A height probe on a cutting head is pushed down by air and lifted by a spring. This section of its post is the air cylinder, and it also links the sections above and below, both Ø33 outside.

Count down from the upper joint face. The upper section enters with a Ø26 spigot, 16 mm long, which has an O-ring at 13 mm and an M4 thread through its wall at 8 mm. The piston is Ø20 and 12 mm long, starts against that spigot and travels 25 mm, where it needs a stop. A Ø16 spring works under it. The lower section's shoulder is at 80 mm, with an M26 × 1 male thread standing 12 mm up. Air is 1 bar. The probe's ring may drag with 30 N sideways, 250 mm below the upper joint and 100 mm off the post's axis. It's wet outside. 40 a year.

The piston should run in line with the upper joint, so the Ø20 bore and the Ø26 socket are turned in one chucking, from 6061 that is then anodised.

The socket is 16.5 mm deep, which lets the joint faces meet before the spigot bottoms. From there the cylinder runs to 53 mm: 16 to the piston, 12 for its length and 25 of stroke. The bore then steps to Ø18. That ledge stops the piston and still leaves 1 mm round the spring. A 13 mm thread at the bottom takes the lower section. It has no O-ring, and the ring's drag twists it with 3 N m, so it's set with thread lock, which keeps the wet out and the joint tight.

A countersunk M4 screw holds the upper joint. It sits above the O-ring, so its hole doesn't break into the cylinder. The screw's thread reaches the air inside the spigot and needs sealant. The O-ring slides over this hole on its way in, and a sharp inner edge could cut it, so that edge is rounded by 0.5 mm before the part is anodised.

Outside I keep the neighbours' Ø33, with a shallow groove at 14 mm. 30 N at 250 mm is 7.5 N m. At that groove, Ø31.6 over Ø26, it gives about 4.5 MPa. The twist adds 0.9 MPa of shear.

CAD program (FreeCAD, mm):

```python
"""Middle post."""

import FreeCAD as App
import Part
from FreeCAD import Vector

PROBE_STROKE = 25
EDGE = 0.5  # lead-in chamfer
CLEAR = {3: 3.4, 4: 4.5, 5: 5.5, 6: 6.6, 8: 9}
ARM_Z = 358
BLOCK_H = 45
POST_Z = ARM_Z - BLOCK_H
POST_D = 33
UPPER_L = 62
MIDDLE_L = 80
POST_GROOVE_DOWN = 14
POST_SCREW_DOWN = 8
MIDDLE_Z = POST_Z - UPPER_L
POST_JOINT_D, POST_JOINT_L, POST_THREAD_L, POST_BORE = 26, 16, 12, 18
CYLINDER_D = 20
PROBE_PISTON_T = 12
PROBE_PISTON_Z = MIDDLE_Z - POST_JOINT_L - PROBE_PISTON_T


def corners(profile):
    """The points of a turned section in the XZ plane, with its chamfers cut."""
    points = [Vector(p[0] / 2, 0, p[1]) for p in profile]
    out = []
    for k, (point, given) in enumerate(zip(points, profile)):
        if len(given) == 2:
            out.append(point)
        else:
            out += [point + (other - point).normalize() * given[2] for other in (points[k - 1], points[(k + 1) % len(points)])]
    return out


def section(profile):
    points = corners(profile)
    return Part.Face(Part.makePolygon(points + points[:1]))


def groove(d, floor, start, end):
    return [(d, start), (floor, start), (floor, end), (d, end)]


def core(d, pitch):
    return d - pitch


CYLINDER_END = PROBE_PISTON_Z - PROBE_STROKE - MIDDLE_Z
MIDDLE_POST = [
    (POST_JOINT_D, -MIDDLE_L), (POST_D, -MIDDLE_L, 0.8), *groove(POST_D, POST_D - 1.4, -POST_GROOVE_DOWN - 0.75, 0.75 - POST_GROOVE_DOWN), (POST_D, 0, 0.8),
    (POST_JOINT_D, 0, EDGE), (POST_JOINT_D, -POST_JOINT_L - 0.5), (CYLINDER_D, -POST_JOINT_L - 0.5, EDGE), (CYLINDER_D, CYLINDER_END),
    (POST_BORE, CYLINDER_END), (POST_BORE, POST_THREAD_L + 3 - MIDDLE_L), (core(POST_JOINT_D, 1), POST_THREAD_L + 3 - MIDDLE_L),
    (core(POST_JOINT_D, 1), POST_THREAD_L + 1 - MIDDLE_L), (POST_JOINT_D, POST_THREAD_L + 1 - MIDDLE_L)]
POST_SCREW_HEAD = 9  # ISO 10642 M4
POST_SCREW_ROUND = 0.5  # on the hole's inner edge, which the O-ring slides over
OVER = 1  # the screw's cutters start this far outside the post
POST_SCREW = Vector(0, -POST_D / 2 - OVER, -POST_SCREW_DOWN)
INWARD = Vector(0, 1, 0)

post = section(MIDDLE_POST).revolve(Vector(0, 0, 0), Vector(0, 0, 1), 360)
post = post.cut(Part.makeCylinder(CLEAR[4] / 2, POST_D / 2 + OVER, POST_SCREW, INWARD))
head = POST_SCREW_HEAD / 2 + OVER
post = post.cut(Part.makeCone(head, 0, head, POST_SCREW, INWARD))
post = post.makeFillet(POST_SCREW_ROUND, [e for e in post.Edges if abs(e.CenterOfMass.y + POST_JOINT_D / 2) < 0.3])

result = post
Part.show(result)
```
